Fitters reach a cart's travel drive through an opening in its 2 mm rear panel, and this piece closes it. The opening is 390 mm wide and 174 high, with 20 mm corner radii. Measured from its centre, four M5 threads sit in the panel at 205 mm to each side and 70 mm up and down. A platform lies 113 mm below the centre, the frame's edge 112 mm above, and another opening begins 227 mm to one side. It keeps out wood dust and stray hands and carries no other load. Twenty a year.

Nothing loads this cover, so a flat sheet is enough. It is laser cut from 2 mm DC01, like the panel it lies on, and painted.

It measures 430 × 214 mm, a lap of 20 mm all round the opening. That leaves 6 mm to the platform, 5 mm to the frame's edge and 12 mm to the next opening. The corners are rounded to 8 mm so that they do not catch hands.

Four 5.5 mm holes at 410 × 140 mm match the threads. The side holes lie in the middle of the lap, 10 mm from the cover's edge and 10 mm from the opening. A fold or a hinge would add work without helping: the cover comes right off, and the whole opening is free.

CAD program (build123d, mm):

```python
"""Hatch cover."""

from build123d import *

SHEET_T = 2
WINDOW_R = 8
HATCH = (390, 174)
HATCH_LAP = 20
COVER_PITCH = (410, 140)
CLEAR = {3: 3.4, 4: 4.5, 5: 5.5, 6: 6.6, 8: 9, 10: 11, 12: 13.5, 16: 17.5, 20: 22}
SIDES = (-1, 1)
CUT = Mode.SUBTRACT


def grid(dx, dy):
    return [(i * dx / 2, j * dy / 2) for i in SIDES for j in SIDES]


def holes(d, places):
    with Locations(*places):
        Circle(d / 2, mode=CUT)


with BuildPart() as p:
    with BuildSketch():
        RectangleRounded(HATCH[0] + 2 * HATCH_LAP, HATCH[1] + 2 * HATCH_LAP, WINDOW_R)
        holes(CLEAR[5], grid(*COVER_PITCH))
    extrude(amount=SHEET_T)

result = p.part
```
